- Middle leg of a three-phase transformer core. It carries the flux of one phase through its coil.
- Datum: the limb's centre.
- The coil's eye is 156 × 240 mm with 42 mm corner radii, and 420 mm high. Packers 3 mm thick fill the space between the limb and the eye's two long sides, which are flat over 156 mm.
- Two yokes of the same cross-section lie above and below, with centrelines 610 mm apart and inner edges 460 mm apart. Each has a 90° notch that reaches its centreline.
- Duty: 11.55 V a turn at 50 Hz, with at most 1.7 T.
- In a short circuit about 190 kN press each long side of the coil inward, onto the limb.
- In hot mineral oil.
- 300 a year.

The limb needs as much iron as a round-cornered eye will hold. It is stacked from 0.27 mm grain-oriented strip, with the grain along the limb, in three widths:

- 150 mm over a stack of 170 mm
- 130 mm out to 210 mm
- 100 mm out to 234 mm

These steps follow the eye's corners and give 331 cm², or 318 cm² of iron at 96 % fill. The flux density is 11.55 / (4.44 × 50 × 0.0318) = 1.64 T. The largest plain rectangle in the same eye has about 288 cm² and would work at 1.88 T, close to saturation.

Both ends are cut to a 90° point that fills the yoke's notch. The flux then turns the corner across a 45° joint, with little path across the grain. Tip to tip the limb measures 610 mm.

The widest packet's edges form flats 170 mm deep, wider than the coil's 156 mm flats. In a short circuit the strips bear 190,000 / (156 × 420) = 2.9 MPa on edge.

The part in CadQuery (millimetres):

```python
"""Centre limb."""

import cadquery as cq

WINDOW = 460
PACKETS = ((150, 170), (130, 210), (100, 234))  # strip width, and the stack out to that packet
LIMB_W = PACKETS[0][0]

half = (WINDOW + LIMB_W) / 2
limb = cq.Workplane("XY")
for width, stack in PACKETS:
    w = width / 2
    packet = (
        cq.Workplane("XZ")
        .workplane(offset=-stack / 2)
        .polyline([(-w, w - half), (0, -half), (w, w - half), (w, half - w), (0, half), (-w, half - w)])
        .close()
        .extrude(stack)
    )
    limb = limb.union(packet)

result = limb
```
